A racing quadcopter has a speed controller on each of its four arms, wrapped in heat-shrink tube. We need something to hold that tube to the flat top of the arm.

Take the controller's centre as datum, with x along the arm towards the motor. The tube is 12.5 mm wide, but its corners are rounded, and only the middle 9.5 mm of its underside is flat. That flat runs from x = -13 to x = 11; beyond it the underside rises. The arm reaches at least 6 mm to each side throughout this length.

The controller weighs under 2 g and sees 20 g in a crash. The motor shakes it constantly. Owners must be able to peel it off for repair. Keep the gap under 1 mm. We build 100 craft a year, so 400 of these.

At 20 g the controller pulls with only 0.002 x 196 = 0.4 N, so adhesive foam is enough and no screw or clamp is needed. Foam also takes up the vibration and can be peeled or cut away for repair.

The pad is 20 x 8 mm. That keeps it inside the flat part of the tube, with 0.75 mm spare on each side and at least 1 mm at the ends, so all of its area bonds. Spread over 160 mm², the crash load is 2.5 kPa.

I take 0.5 mm foam, adhesive on both faces, which holds the controller low. The outline is laser-cut with 1 mm corners, because sharp corners start to peel first.

CAD program (build123d, mm):

```python
"""Sleeve pad."""

from build123d import *

ESC_PAD = (20, 8, 0.5)
BOARD_R = 1
size = ESC_PAD
radius = BOARD_R

with BuildPart() as part:
    with BuildSketch() as outline:
        RectangleRounded(size[0], size[1], radius)
    extrude(outline.sketch, size[2])

result = part.part
```
